The arms of our heavy quadcopter are 22 mm wide and 45 mm tall, so they are soft sideways. Design a brace for the top of one arm; 160 a year.

Measure x along the arm from the hub centre and y across it. The arm starts at x = 75. The hub's upper plate presses on the brace out to x = 220, with M5 bolts at x = 90, 145 and 200, and M4 rim screws at (198.6, ±82.3). A landing can push 133 N sideways at x = 930.

A cable sleeve 14.5 mm wide leaves the hub at y = -50 and needs support on its way to a controller beside the arm at x = 504. At x = 204 a tie from the plate above must pass round it. The propeller blows down on everything beyond x = 318. Keep it light and weatherproof.

A sideways push is best met by a wide, flat shape, so this is a lattice cut from 1.5 mm 6061-T6 sheet by laser, then anodised.

A web reaches ±97 mm and is clamped at the two rim screws. From there, two struts close in to ±16 mm at x = 580, where they meet the spine on the arm. A crossbar at x = 415 ties the struts to the spine partway. The openings between them let the propeller's air through.

The struts are 22 mm wide, enough to carry the 14.5 mm cable sleeve. Slots 8 mm wide lighten them. A 46 × 20 mm slot in the web lets the tie pass.

The hub bolts hold the root. Rivet holes at x = 255, 415 and 555 fix the spine to the arm. A 30 mm radius eases the step from the root into the web.

CAD program (build123d, mm):

```python
"""Gusset."""

import math
from build123d import *

POST_R = 200
CLEAR = {3: 3.4, 4: 4.5, 5: 5.5, 6: 6.6}  # clearance holes, ISO 273
ARM_W = 22
ARM_START = 75
ROOT_BOLTS = (POST_R - 110, POST_R - 55, POST_R)
GUSSET_T = 1.5
WEB_START, WEB_END, WEB_HALF = 186, 275, 97
WEB_ROOT = 30  # radius from the spine into the web
GUSSET_END, GUSSET_TIP_HALF = 580, 16
STRUT_W, STRUT_SLOT = 22, 8
CROSSBAR_X, CROSSBAR_W = 415, 20
RIVET_XS = (255, CROSSBAR_X, 555)
RIVET_CLEAR = 4.3
STRUT_ANGLE = math.degrees(math.atan2(WEB_HALF - GUSSET_TIP_HALF, GUSSET_END - WEB_END))
RIM_R, RIM_ANGLE = 215, 22.5  # the two rim screws: radius from the hub centre, angle to each side of the arm
RIM_X, RIM_Y = RIM_R * math.cos(math.radians(RIM_ANGLE)), RIM_R * math.sin(math.radians(RIM_ANGLE))
ROOT_TIE_AT = (WEB_START + 18, -50)


def strut_y(x):
    """Centre line of the gusset's strut on the controller's side."""
    return -WEB_HALF + (x - WEB_END) * math.tan(math.radians(STRUT_ANGLE)) + STRUT_W / 2 / math.cos(math.radians(STRUT_ANGLE))


lean = math.cos(math.radians(STRUT_ANGLE))
spine, inside = ARM_W / 2, lambda x: -strut_y(x) - STRUT_W / 2 / lean
near, far = CROSSBAR_X - CROSSBAR_W / 2, CROSSBAR_X + CROSSBAR_W / 2
with BuildPart() as gusset:
    with BuildSketch() as plan:
        Polygon((ARM_START, 0), (GUSSET_END, 0), (GUSSET_END, GUSSET_TIP_HALF), (WEB_END, WEB_HALF), (WEB_START, WEB_HALF - 6),
                (WEB_START, GUSSET_TIP_HALF), (ARM_START, GUSSET_TIP_HALF), align=None)
        Polygon((WEB_END, spine), (near, spine), (near, inside(near)), (WEB_END, inside(WEB_END)), align=None, mode=Mode.SUBTRACT)
        Polygon((far, spine), (far + 60, spine), (far + 60, inside(far + 60)), (far, inside(far)), align=None, mode=Mode.SUBTRACT)
        root = plan.vertices().sort_by_distance((WEB_START, GUSSET_TIP_HALF))[0]
        fillet([v for v in plan.vertices() if v.Y > 1 and v != root], 3)
        fillet(plan.vertices().sort_by_distance(root.center())[0], WEB_ROOT)
        for start, end in ((WEB_END + 10, near - 4), (far + 4, far + 80)):
            SlotCenterPoint(((start + end) / 2, -strut_y((start + end) / 2)), (end, -strut_y(end)), STRUT_SLOT, mode=Mode.SUBTRACT)
        with Locations((RIM_X, RIM_Y)):
            Circle(CLEAR[4] / 2, mode=Mode.SUBTRACT)
        with Locations((ROOT_TIE_AT[0], 46)):  # lightening hole under the upper plate, which the root tie passes
            SlotOverall(46, 20, rotation=90, mode=Mode.SUBTRACT)
        mirror(about=Plane.XZ)
        with Locations([(x, 0) for x in ROOT_BOLTS]):
            Circle(CLEAR[5] / 2, mode=Mode.SUBTRACT)
        with Locations([(x, 0) for x in RIVET_XS]):
            Circle(RIVET_CLEAR / 2, mode=Mode.SUBTRACT)
    extrude(amount=GUSSET_T)

result = gusset.part
```
